- The curved back plate that carries a quarter-circle sonar transducer on a towed vehicle. Four a year.
- Datum: the arc's axis, which runs fore and aft, 322 mm above the deck the vehicle stands on.
- Two steel ribs support it from inside. They are 12 mm thick, 142 mm apart over their outer faces, with an outer radius of 272.9 mm.
- On its outside lie 5 mm of ceramic with its bond (1.85 kg) and a 6 mm cover. The cover must stay 30 mm clear of the deck.
- The transducer looks from horizontal to 83 degrees below it.
- Its lead leaves inward through a boot 20 mm across, 38 degrees from straight down, which is sealed with resin all round.
- Flow at 12 knots presses with up to 19.5 kPa. Seawater, flooded on both sides.

The ribs give the inside radius, and the deck clearance limits what may be stacked on it. A 4 mm web rolled to 273 mm inside brings the cover to 288 mm, which leaves 36 mm over the deck at its lowest edge.

Between the ribs it spans 118 mm. Taken as a simply supported strip, it sees 0.75 × 0.0195 × 118² / 4² = 13 MPa from the flow, so the brittle ceramic has a stiff back.

It is 316, the same as the ribs, so it can be welded to both and then passivated, and needs no paint under the bond. The plate is cut flat, 142 mm wide, and rolled through 83 degrees; one constant radius needs no press tool.

The 24 mm hole for the boot leaves a 2 mm ring for resin. It is drilled after rolling, which gives the resin a clean, round wall to seal on.

CAD program (FreeCAD, mm):

```python
"""Arc web."""

import math
import FreeCAD as App
import Part
from FreeCAD import Vector


def sin(a):
    return math.sin(math.radians(a))


def cos(a):
    return math.cos(math.radians(a))


def polar(r, a):
    return Vector(r * cos(a), 0, r * sin(a))


BOOT_HOLE = 24
ARC_R = 288
ARC_W = 142
ARC_START = 7
ARC_FACE_T = 6
ARC_CERAMIC_T = 5
ARC_WEB_T = 4
ARC_RIB_R = ARC_R - ARC_FACE_T - ARC_CERAMIC_T - ARC_WEB_T
ARC_BOOT_ANGLE = 38


def drilled(mouth, along, d, wall):
    """A drill through the wall, 1 mm clear of it at each end."""
    return Part.makeCylinder(d / 2, wall + 2, mouth - along, along)


def curved(r, t, start, sweep):
    """The section of sheet rolled about the origin to the inside radius r."""
    under = [polar(r + t, start + sweep * f) for f in (0, 0.5, 1)]
    over = [polar(r, start + sweep * f) for f in (0, 0.5, 1)]
    return Part.Face(Part.Wire([
        Part.Arc(*under).toShape(),
        Part.LineSegment(under[2], over[2]).toShape(),
        Part.Arc(*over[::-1]).toShape(),
        Part.LineSegment(over[0], under[0]).toShape(),
    ]))


def arc_layer(r, t):
    section = curved(r, t, ARC_START - 90, 90 - ARC_START)
    section.translate(Vector(0, -ARC_W / 2, 0))
    return section.extrude(Vector(0, ARC_W, 0))


ARC_BOOT = Vector(sin(ARC_BOOT_ANGLE), 0, -cos(ARC_BOOT_ANGLE))
ARC_WEB_HOLE = drilled(ARC_BOOT * (ARC_RIB_R + ARC_WEB_T), ARC_BOOT * -1, BOOT_HOLE, ARC_WEB_T)

web = arc_layer(ARC_RIB_R, ARC_WEB_T).cut(ARC_WEB_HOLE)

result = web
Part.show(result)
```
